Two joints of a robot thumb follow each other with their axes crossed at 90° and 31 mm apart. Each ends in a fork, and this part joins the forks back to back. Origin on the first axis, which is z; y runs toward the second, which lies along x.
- Fork faces: 13.8 mm from each axis. Both have screw holes at x ±7.9, z ±7.9, so the two patterns coincide. The M1.6 screws stand 1.5 mm out of each face.
- Pilot holes of 4 mm: first fork at x 0, z -1; second at x -1, z 0.
- Cables: one comes out of the first fork at x 0, z -5 to -10, one out of the second at z 0, x -5 to -10. They are plugged together between the forks. The mated pair needs room 7.2 mm wide and 3.8 mm thick.
- Bending: 3.5 N m for seconds.
- 150 a year.

The spacing leaves 31 - 2 × 13.8 = 3.4 mm between the forks. Because the screw patterns coincide, both forks share four through threads, one screw from each side. Each screw gets only 1.5 mm, about four turns, and at 3.5 N m a pair pulls with 3,500/(2 × 15.8) = 111 N a screw. Aluminium would be a poor bet for such short threads that are undone in service, so the plate is 303 stainless, which also mills well.

A round pilot on each face, 0.8 mm high, centres its fork. The screws clamp it and set its angle, to about half a degree either way in the fork's 1.8 mm holes.

The plugs don't fit beside the pilots if they lie square to the plate. Turned across the diagonal they find the width: a band 7.2 mm wide holds the pair, and two arms of the same window lead round the pilots to the cable openings. In thickness the window alone misses: the pair needs 3.8 mm and has 3.4 mm between the forks, 0.4 mm too little. A thicker plate would push the axes more than 31 mm apart. So the forks' designer is asked for a recess 0.25 mm deep in each fork's face, over the diagonal band and open to the fork's near side, which stands only 0.2 mm beyond it. That gives the pair 3.4 + 2 × 0.25 = 3.9 mm. The plate hardly touches the forks there, so it keeps its seat and its screws. At least 1.3 mm of metal stays between the window and each thread. Outside, the plate is 21 mm square with broken edges.

The part in FreeCAD (millimetres):

```python
"""Thumb cross plate. Joins two forks back to back, their axes crossed. The screws of both share its four threads, and their leads are plugged together in its window."""

import math

import FreeCAD as App
import Part
from FreeCAD import Vector

LINK, CROSSED_LINK = 38.8, 31
REACH = 25
SIDE = 11
BEVEL = 1.5
BOLT = 7.9
PILOT_D, PILOT_H, PILOT_Z = 4, 0.8, -1
FIT = 0.03
LEAD_IN = 0.3
FORK = LINK - REACH
CROSS_T = CROSSED_LINK - 2 * FORK
CROSS_WINDOW = [(9.4, 3.4, 2), (9.4, -2.8, 3), (2.6, -9.6, 3), (-1.6, -9.6, 1.5), (-1.6, -6.2, 1.5), (1.2, -6.2, 1.5), (5, -2.4, 2)]  # half of it; both forks' faces still need a recess 0.25 deep over its diagonal band, for the plugs
Y = Vector(0, 1, 0)
CORNERS = [(a * BOLT, b * BOLT) for b in (1, -1) for a in (1, -1)]


def outline(*corners):
    """A polygon; a third number rounds that corner."""
    points = [Vector(c[0], FORK, c[1]) for c in corners]
    starts, ends, arcs = [], [], []
    for i, c in enumerate(corners):
        point = points[i]
        start, end, arc = point, point, None
        if len(c) == 3:
            r = c[2]
            before = (points[i - 1] - point).normalize()
            after = (points[(i + 1) % len(points)] - point).normalize()
            half = before.getAngle(after) / 2
            start = point + before * (r / math.tan(half))
            end = point + after * (r / math.tan(half))
            middle = point + (before + after).normalize() * (r / math.sin(half) - r)
            arc = Part.Arc(start, middle, end).toShape()
        starts.append(start)
        ends.append(end)
        arcs.append(arc)
    edges = []
    for i in range(len(points)):
        edges.append(Part.LineSegment(ends[i - 1], starts[i]).toShape())
        if arcs[i]:
            edges.append(arcs[i])
    return Part.Face(Part.Wire(edges))


def pilot(point, direction):
    return Part.makeCylinder((PILOT_D - 2 * FIT) / 2, PILOT_H, point, direction)


s = SIDE - 0.5
b = s - BEVEL
plate = outline((s, -b), (s, b), (b, s), (-b, s), (-s, b), (-s, -b), (-b, -s), (b, -s)).extrude(Y * CROSS_T)
rims = [e for e in plate.Edges if e.BoundBox.YLength < 0.01]
plate = plate.makeChamfer(LEAD_IN, rims)

# Where the forks are screwed on: four threads and a pilot on each side
plate = plate.multiFuse([
    pilot(Vector(0, FORK, PILOT_Z), -Y),
    pilot(Vector(PILOT_Z, FORK + CROSS_T, 0), Y),
]).removeSplitter()
threads = [Part.makeCylinder(1.6 / 2, CROSS_T, Vector(x, FORK, z), Y) for x, z in CORNERS]

# The window's other half is mirrored in the plate's diagonal
mirrored = [(v, u, r) for u, v, r in CROSS_WINDOW]
window = outline(*CROSS_WINDOW, *mirrored[::-1]).extrude(Y * CROSS_T)

result = plate.cut(threads + [window]).removeSplitter()
Part.show(result)
```
